- Upper frame of a round robot floor cleaner, between the works and the visible covers. Datum: body axis, floor z = 0, nose −y; mm.
- Base: screw seats at z 58.4 in cups 6.8 wide, 7.6 long toward the body axis and 2 deep, at (±33, −132), (±120, −58), (±79, 34), (±93, 101); base rim at z 24.8.
- Front cover: 6 mm posts, tips at z 67, at (0, −139), (±86, −113), (±95, −42).
- Rear lid: 4 mm trunnions along x, at x ±73, y −30, z 75.5.
- Dust bin: 130 × 42.5 at z 13.5 (y 26.5 to 69), widening 3° a side up to z 75.4; lifts out.
- Laser head, 64 across, turns at (0, −72) inside a sliding guard ring of radius 38. Spills there must miss the circuit board (z 55, rear edge y −44).
- A foot on the guard must bear on four screw heads, tops z 67.4, at (±30, −107), (±30, −50).
- Bumper: slides back 3.5 to stops at y −142.1; springs at x ±52, y −157 to −140; switches at (±70, −136).
- The guard slides back 1.8 on springs at x ±47 and trips a switch at (5.3, −19.6).
- Also served: side panels, screwed on at radius 158; three key boards, at (±61.5, −73) and (−40, −8); the lid's magnet at (−40, 124); the rear water tank's latch, which hooks on an edge at y 153.8; a sensor window 81 wide in the nose.
- 100,000 a year.

So many seats and wells in one wide part call for an injection moulding, in ABS. The top plate is 2.5 mm thick and ribbed below. The skirt is 3.5 mm at the top and thins to 2.7 at its lower edge, which gives draft on both faces.

Eight posts of 6.5 mm reach down into the base's cups with 0.15 mm a side across each cup's width, so together they locate the shell while 2.9 mm screws pull it down from below.

The bin's bay has a 3 mm wall that leans the same 3° and leaves 0.6 mm all round; the bin comes free as soon as it rises. The trunnions drop into grooves that are open at the top, and the front cover shuts them in.

Round the laser head runs a gutter with a kerb up to z 75. It drains through a 3.2 mm spout at y −36, behind the board, that ends at z 52. The guard's foot lies flat on the gutter floor out to radius 38, and the spout's mouth reaches only to 37.9. On a plain floor, what falls outside the guard would be dammed up and, once 1.8 mm deep, would run over into the guard's tracks, one of which is open down to its switch. So a groove 3 mm wide and 0.7 mm deep leads from the spout's mouth out under the foot to radius 39.8. It leaves at least 0.7 mm of the 1.4 mm floor, and most of it lies over the spout's own wall. Four 3 mm posts stop 0.2 mm above the screw heads, so a foot's load goes into the base.

CAD program (CadQuery, mm):

```python
"""Top shell."""

import math
import cadquery as cq

DRAFT, FINE = 1, 0.6  # degrees: usual draft, and on tall ribs and cores
HULL = 3.5
WALL = 3
THIN = 2
SIDES = (1, -1)  # left, right


def both(*points):
    """Each point on the left side, and its twin on the right."""
    return [(s * x, *rest) for x, *rest in points for s in SIDES]


def polar(r, degrees, x=0, y=0):
    return x + r * math.cos(math.radians(degrees)), y + r * math.sin(math.radians(degrees))


def tan(degrees):
    return math.tan(math.radians(degrees))


PILOT = 2.3
CLEAR = 3.3
BOSS = 6.5
PILOT_S = 1.75
BOSS_S = 5
WINDOW_W = 81
TURRET_Y = -72
TURRET_R = 36.5
TURRET_HOLE = 40
BUTTONS = both((61.5, -73))
POCKET_X, POCKET_BACK, POCKET_Z = (47, 79), -124, 63
BUMP_SPRING_X, BUMP_SPRING_Y, BUMP_SPRING_D = 52, (-157, -140), 6
SWITCH_PITCH = 6.5
SWITCH_T = 5.8
SWITCH_PEG = 1.9
SWITCH_PILOT = 1.3
SWITCH_PRESSED = 6.1  # from the holes to the lever's tip, which switches at 6.4 and bottoms at 5.8; each stop is in the moulding that carries its switch
BUMP_SWITCH = (70, -136)
BUMP_STOP = BUMP_SWITCH[1] - SWITCH_PRESSED
GUARD_TRAVEL = 1.8
GUARD_FOOT = 72.2
KERB_R = (32.8, 34)
KERB_TOP = 75
GUTTER_WALL = 1.4
GUARD_TAB_Z, GUARD_TAB_W, GUARD_TAB_R, GUARD_EAR_Y = (74.2, 76.1), 8, 44.5, 16
GUARD_SPRING_X, GUARD_SPRING_Y, GUARD_SPRING_Z = 47, [TURRET_Y + GUARD_EAR_Y + y - BUMP_SPRING_Y[0] for y in BUMP_SPRING_Y], 72.8
GUARD_STOP = TURRET_Y + GUARD_TAB_R + GUARD_TRAVEL
TURRET_SWITCH, TURRET_SWITCH_Z, DRAIN_AT, DRAIN_Z = (5.3, GUARD_STOP + SWITCH_PRESSED), 63.6, polar(TURRET_R, 85, 0, TURRET_Y), 52
GROOVE_END, GROOVE_W, GROOVE_DEEP = polar(TURRET_HOLE - 0.2, 85, 0, TURRET_Y), 3, 0.7  # under the guard's foot to the drain, for what falls outside the guard
BELLY = 10
CHASSIS_TOP = 24.8
FLOOR = BELLY + HULL
NOSE_R, FLANK_R, FLANK_Y, BAY_R, BAY_Y = 161, 171.5, -15, 148, 109.4
TOWERS, TOWER_TOP = both((33, -132), (120, -58), (79, 34), (93, 101)), 58.4
PLATE_LOW, PLATE_TOP, PLATE_R, LEDGE_TOP, LEDGE_R, SKIRT_END = 72.9, 75.4, 146, 73, 165, 20
CUPS, CUP_FLOOR = [(0, -139), *both((86, -113), (95, -42))], 67
PANEL_SCREW_R, PANEL_SCREW_ANGLES = 158, (17, 33)
PANEL_SCREWS = [polar(PANEL_SCREW_R, a) for a in PANEL_SCREW_ANGLES]
HINGE_X = 73
HINGE_Y = -30
HINGE_Z = 75.5
HINGE_W = 28
NECK_R, HINGE_TAB, TAB_FLOOR, TRUNNION_D, TRUNNION_L = (7.6, 12.6), 32, 71.6, 4, 4
MAGNET_AT, MAGNET_Z = (-40, 124), 74.4
RESET_AT = (-40, -8)
SHELL_RIBS = [*[(s * x0, y0, s * x1, y1, z) for s in SIDES for x0, y0, x1, y1, z in ((44, -100, 80, -100, 64), (96, -72, 124, -72, 68.5), (92, 80, 119, 80, 65.5), (16, -22, 16, 15, 68.5))],
              (-16, 10, 64, 10, 68.5), (-90, 81, 0, 81, 70.5), (-10, 75, -10, 142, 66), (-72, 104, -10, 104, 66)]
KEYS = [*BUTTONS, RESET_AT]
KEY_Z = 66.4
KEY_SCREW = 11
BOARD_T = 1.6
SCANNER_LEGS = both((30, -107), (30, -50))
BIN_X = 65
BIN_Y = (26.5, 69)
BIN_LEAN = 3
INLET, OUTLET = (0, 32, 58, 18), (22.5, 27.5, 56, 14)  # x and z of the middle, width, height
HOOK_X, HOOK_Y, HOOK_Z = 68.8, 54, 60  # the catches of the bin's lid
SCAN_Z = 63


def together(*bodies):
    """Several bodies on one stack, to add or cut at once."""
    return cq.Workplane().newObject([solid for body in bodies for solid in body.solids().vals()])


def facing(x, y, z0, z1):
    """A plane at z0 that looks toward z1."""
    return cq.Plane(origin=(x, y, z0), xDir=(1, 0, 0), normal=(0, 0, z1 - z0))


def post(x, y, z0, z1, d, draft=DRAFT):
    """A round feature, d across at z0, that tapers toward z1."""
    high = abs(z1 - z0)
    solid = cq.Solid.makeCone(d / 2, d / 2 - high * tan(draft), high) if draft else cq.Solid.makeCylinder(d / 2, high)
    return cq.Workplane(obj=solid.moved(facing(x, y, z0, z1).location))


def boss(x, y, tip, root, d, draft=FINE):
    """A round feature, d across at its tip."""
    return post(x, y, tip, root, d, -draft)


def pin(x, y, z0, z1, d):
    return post(x, y, z0, z1, d, 0)


def cored(x, y, mouth, bottom, d):
    """A hole that a tapered core pin leaves, d across at its mouth."""
    return post(x, y, mouth, bottom, d, FINE)


def ring(profile, start=0):
    """A profile (r, z) revolved about z, from the angle start."""
    return cq.Workplane("XZ").polyline(profile).close().revolve(360, (0, 0, 0), (0, 1, 0)).rotate((0, 0, 0), (0, 0, 1), start)


def block(x0, x1, y0, y1, z0, z1, r=0, draft=DRAFT, grow=0):
    """A rectangle, at size on z0, that tapers toward z1; with a negative draft it widens."""
    high = abs(z1 - z0)
    if draft < 0:
        return block(x0, x1, y0, y1, z1, z0, r, -draft, grow - high * tan(draft))
    outline = cq.Sketch().rect(abs(x1 - x0) + 2 * grow, abs(y1 - y0) + 2 * grow)
    if r:
        outline = outline.vertices().fillet(max(r + grow, 0.5))
    return cq.Workplane(facing((x0 + x1) / 2, (y0 + y1) / 2, z0, z1)).placeSketch(outline).extrude(high, taper=draft)


def box(x0, x1, y0, y1, z0, z1, r=0):
    return block(x0, x1, y0, y1, z0, z1, r, 0)


def rib(x0, y0, x1, y1, tip, root, thick):
    """A rib between two points of the plan, so thick at its free edge."""
    bar = block(0, math.hypot(x1 - x0, y1 - y0), -thick / 2, thick / 2, tip, root, 0, -FINE)
    return bar.rotate((0, 0, 0), (0, 0, 1), math.degrees(math.atan2(y1 - y0, x1 - x0))).translate((x0, y0, 0))


def across(points, x0, x1):
    """A profile (y, z) extruded along x."""
    return cq.Workplane("YZ", origin=(x0, 0, 0)).polyline(points).close().extrude(x1 - x0)


def plan(inset, z0, z1, lean, nose=NOSE_R, side=FLANK_R):
    """The body's outline, with its narrower nose and the tank's bay, at size on z1. It narrows toward z0 by the draft lean."""
    def disc(r):
        return post(0, 0, z1, z0, 2 * (r - inset), lean)

    front = disc(nose).intersect(box(-190, 190, -190, 10, z0, z1))
    rear = disc(side).intersect(block(-190, 190, FLANK_Y + inset, BAY_Y - inset, z1, z0, 0, lean))
    tail = disc(BAY_R).intersect(box(-190, 190, 0, 190, z0, z1))
    return front.union(together(rear, tail))


def bin_room(grow, z0, z1):
    """The bin's outside, grown: it leans out toward the top."""
    return block(-BIN_X, BIN_X, *BIN_Y, z0, z1, 5, -BIN_LEAN, grow + (z0 - FLOOR) * tan(BIN_LEAN))


def shell_wells(grow=0):
    """The pockets that open to the top; grown by a wall, they hang under the top shell."""
    top, track, tab, spring, ear = PLATE_TOP + (0 if grow else 1), GUARD_TAB_Z[0] - 0.2, GUARD_TAB_W / 2 + 0.2, BUMP_SPRING_D / 2 + 0.2, GUARD_SPRING_Y[0]
    return [*[boss(x, y, CUP_FLOOR - grow, top, 7 + 2 * grow, DRAFT) for x, y in CUPS],
            boss(*MAGNET_AT, MAGNET_Z - 0.2 - grow, top, 9.4 + 2 * grow, DRAFT),
            *[block(s * POCKET_X[0], s * POCKET_X[1], -175, POCKET_BACK, POCKET_Z - grow, top, 1.5, -DRAFT, grow) for s in SIDES],
            *[block(x - HINGE_W / 2 - 0.3, x + HINGE_W / 2 + 0.3, HINGE_Y + NECK_R[0], HINGE_Y + HINGE_TAB + 1, TAB_FLOOR - grow, top, 1, -DRAFT, grow) for x, in both((HINGE_X,))],
            *[block(s * (BIN_X + 1), s * (HOOK_X + 2), HOOK_Y - 6.5, HOOK_Y + 6.5, HOOK_Z - 5 - grow, top, 1, -DRAFT, grow) for s in SIDES],
            *[block(-tab, tab, y0, y1, track - grow, top, 0, -DRAFT, grow) for y0, y1 in ((TURRET_Y - GUARD_TAB_R, TURRET_Y - TURRET_R), (TURRET_Y + TURRET_R, GUARD_STOP))],  # the guard's tracks
            *[block(s * 35, s * (GUARD_SPRING_X + spring), ear - GUARD_TAB_W - 0.2, ear + GUARD_TRAVEL + 0.2, track - grow, top, 0, -DRAFT, grow) for s in SIDES],
            *[block(x - spring, x + spring, ear - THIN - 0.2, GUARD_SPRING_Y[1] - 0.04, GUARD_SPRING_Z - spring - grow, top, 0, -FINE, grow) for x, in both((GUARD_SPRING_X,))]]


def gutter():
    """Round the turret, for what is spilt into the gap. Its drain lets that fall through the belly behind the board."""
    return ring([(KERB_R[1], GUARD_FOOT), (TURRET_HOLE, GUARD_FOOT), (TURRET_HOLE + 0.1, 80), (0, 80), (0, KERB_TOP), (KERB_R[1] - 0.05, KERB_TOP)]).translate((0, TURRET_Y, 0))


def port_notches():
    """Where tunnel and duct reach into the bin's bay."""
    return [block(x - w / 2 - 14.5, min(x + w / 2 + 14.5, BIN_X - 2), y - 8, y + 8, 0, z + h / 2 + 7) for (x, z, w, h), y in zip((INLET, OUTLET), BIN_Y)]


def switch_slots():
    """For the leads of the bumper's switches."""
    return [block(s * 63, s * 72, POCKET_BACK - 6, POCKET_BACK + 6, POCKET_Z - 3, 80, 1, -DRAFT) for s in SIDES]


def trunnion_grooves():
    r, half = TRUNNION_D / 2 + 0.1, HINGE_W / 2 + TRUNNION_L + 0.3
    return [cq.Workplane("YZ", origin=(x - half, 0, 0))
            .moveTo(HINGE_Y - r, 80)
            .lineTo(HINGE_Y - r, HINGE_Z)
            .threePointArc((HINGE_Y, HINGE_Z - r), (HINGE_Y + r, HINGE_Z))
            .lineTo(HINGE_Y + r, 80)
            .close()
            .extrude(2 * half) for x, in both((HINGE_X,))]


def shell_top():
    """Plate, step and ledge."""
    return ring([(0, PLATE_LOW), (PLATE_R - THIN - 1, PLATE_LOW), (PLATE_R - THIN, LEDGE_TOP - THIN), (180, LEDGE_TOP - THIN), (180, LEDGE_TOP),
                 (PLATE_R + 1, LEDGE_TOP), (PLATE_R - 1, PLATE_TOP), (0, PLATE_TOP)], 90)


def skirt(inset, lean):
    return plan(inset, CHASSIS_TOP, LEDGE_TOP - THIN, lean, NOSE_R + 0.3, 168.4)


under = LEDGE_TOP - THIN

outline = pin(0, 0, 60, 80, 2 * LEDGE_R).intersect(box(-190, 190, -190, BAY_Y, 60, 80)).union(plan(0, 60, 80, 0, NOSE_R, 168.4))
shell = shell_top().intersect(outline)

side_gaps = [across([(SKIRT_END, under), (SKIRT_END - 0.8, 0), (BAY_Y - 4.2, 0), (BAY_Y - 5, under)], s * 120, s * 190).cut(pin(0, 0, 0, 80, 2 * BAY_R + 2)) for s in SIDES]
shell = shell.union(together(skirt(0, 0.5).cut(skirt(HULL, -0.5)).cut(together(*side_gaps))))

well_room = ring([(0, 0), (180, 0), (180, under + 1), (PLATE_R - 1, under + 1), (PLATE_R - 3, PLATE_LOW + 1), (0, PLATE_LOW + 1)], 90)
shell = shell.union(together(*[w.intersect(pin(0, 0, 0, 90, 2 * NOSE_R - 1)).intersect(well_room) for w in shell_wells(THIN)]))

shell = shell.union(together(
    bin_room(0.6 + WALL, CHASSIS_TOP + 1, PLATE_LOW + 1), *[rib(*r, PLATE_LOW + 1, 1.8) for r in SHELL_RIBS],
    *[boss(x, y, TOWER_TOP, PLATE_LOW + 0.5, BOSS) for x, y in TOWERS],
    *[boss(x, y, under - 6, under + 1, BOSS) for x, y in both(*PANEL_SCREWS)],
    *[boss(x + s * KEY_SCREW, y, KEY_Z + BOARD_T, PLATE_LOW + 1, BOSS_S) for x, y in KEYS for s in SIDES],
    *[box(x - HINGE_W / 2 - 6.5, x + HINGE_W / 2 + 6.5, HINGE_Y - 4, HINGE_Y + 4, TAB_FLOOR, PLATE_LOW + 1, 1) for x, in both((HINGE_X,))],  # cradles of the trunnions
    *[rib(x, HINGE_Y - 10, x, HINGE_Y + HINGE_TAB, 66, PLATE_LOW + 1, 2.2) for x, in both(*[(HINGE_X + s * (HINGE_W / 2 + 2),) for s in SIDES])],
    *[boss(x, y, POCKET_Z - 5.5, POCKET_Z - 1, 4) for x, y in both((BUMP_SWITCH[0] + SWITCH_PITCH / 2, BUMP_SWITCH[1]))],
    pin(*MAGNET_AT, MAGNET_Z - 3.6, MAGNET_Z - 1, 9),
    pin(0, TURRET_Y, GUARD_FOOT - GUTTER_WALL, PLATE_LOW + 1, 2 * (TURRET_HOLE + GUTTER_WALL)),
    boss(*DRAIN_AT, DRAIN_Z, GUARD_FOOT - 1, 5.6),
    *[boss(x, y, SCAN_Z + THIN + 2.6, PLATE_LOW + 0.5, 3) for x, y in SCANNER_LEGS],  # a foot on the turret stands on the scanner's screws, and so on the chassis
    *[boss(TURRET_SWITCH[0] + s * SWITCH_PITCH / 2, TURRET_SWITCH[1], TURRET_SWITCH_Z + SWITCH_T, PLATE_LOW + 1, d) for s, d in zip(SIDES, (4, 3))],
    pin(TURRET_SWITCH[0] - SWITCH_PITCH / 2, TURRET_SWITCH[1], TURRET_SWITCH_Z + SWITCH_T - 3, TURRET_SWITCH_Z + SWITCH_T, SWITCH_PEG),
    box(-12, 12, PLATE_R - 2, 155.6, PLATE_LOW, PLATE_TOP),
    box(-12, 12, PLATE_R - 1.5, BAY_R - 0.3, under + 1, PLATE_LOW),
    across([(153.8, PLATE_LOW), (153.8, PLATE_LOW - 2), (154.4, PLATE_LOW - 2), (155.6, PLATE_LOW - 0.6), (155.6, PLATE_LOW)], -12, 12),  # the tank's catch
))

shell = shell.cut(together(
    *shell_wells(), bin_room(0.6, CHASSIS_TOP, 80), gutter(),
    post(0, TURRET_Y, GUARD_FOOT - GUTTER_WALL, 80, 2 * KERB_R[0] + 0.1, FINE),
    cored(*DRAIN_AT, DRAIN_Z, GUARD_FOOT, 3.2),
    rib(*DRAIN_AT, *GROOVE_END, GUARD_FOOT - GROOVE_DEEP, GUARD_FOOT + 1, GROOVE_W),
    box(-GUARD_TAB_W / 2 - 0.2, GUARD_TAB_W / 2 + 0.2, GUARD_STOP - GUARD_TRAVEL - THIN - 0.2, GUARD_STOP, 70, GUARD_TAB_Z[0] - 0.2),
    pin(TURRET_SWITCH[0] + SWITCH_PITCH / 2, TURRET_SWITCH[1], TURRET_SWITCH_Z, PLATE_LOW + 1.4, SWITCH_PILOT),
    block(-WINDOW_W / 2 - 3, WINDOW_W / 2 + 3, -190, -148, 0, under, 0, FINE),
    box(-WINDOW_W / 2 - 2, WINDOW_W / 2 + 2, -190, -158, under, 80),
    *port_notches(), *switch_slots(),
    *[box(x - HINGE_W / 2 - 0.6, x + HINGE_W / 2 + 0.6, HINGE_Y - NECK_R[1], HINGE_Y + NECK_R[1] + 0.5, 60, 80) for x, in both((HINGE_X,))],
    *trunnion_grooves(),
))

for s in SIDES:  # seat of the bumper's spring, its stop, and peg and pilot for its switch
    seat, x = BUMP_SPRING_Y[1], BUMP_SPRING_X + BUMP_SPRING_D / 2 + 0.4
    shell = shell.union(together(
        block(s * (POCKET_X[0] - 1), s * (x + 1), seat - 0.04, seat + 1.8, POCKET_Z - 0.5, under, 0, FINE),
        block(s * x, s * (x + 1.8), seat - 8, seat + 2.2, POCKET_Z - 0.5, under - 0.5, 0, FINE),
        block(s * (x + 0.5), s * (BUMP_SWITCH[0] - 6.8), BUMP_STOP - 0.02, BUMP_STOP + 2.2, POCKET_Z - 0.5, POCKET_Z + 5, 0, FINE),
        pin(s * (BUMP_SWITCH[0] - SWITCH_PITCH / 2), BUMP_SWITCH[1], POCKET_Z - 0.5, POCKET_Z + 3, SWITCH_PEG),
    ))
    shell = shell.cut(pin(s * (BUMP_SWITCH[0] + SWITCH_PITCH / 2), BUMP_SWITCH[1], POCKET_Z - 5.5, POCKET_Z, SWITCH_PILOT))

shell = shell.cut(together(
    *[cored(x, y, TOWER_TOP, PLATE_LOW - 2, PILOT) for x, y in TOWERS],
    *[pin(x, y, under - 6, LEDGE_TOP, PILOT) for x, y in both(*PANEL_SCREWS)],
    *[pin(x + s * KEY_SCREW, y, KEY_Z, PLATE_LOW + 0.6, PILOT_S) for x, y in KEYS for s in SIDES],
    *[pin(x, y, PLATE_LOW, PLATE_TOP, 3.3) for x, y in KEYS],
    *[pin(x, y, CUP_FLOOR - THIN, CUP_FLOOR, CLEAR) for x, y in CUPS],
    pin(*MAGNET_AT, MAGNET_Z - 2.2, MAGNET_Z, 6.05),
))

result = shell
```
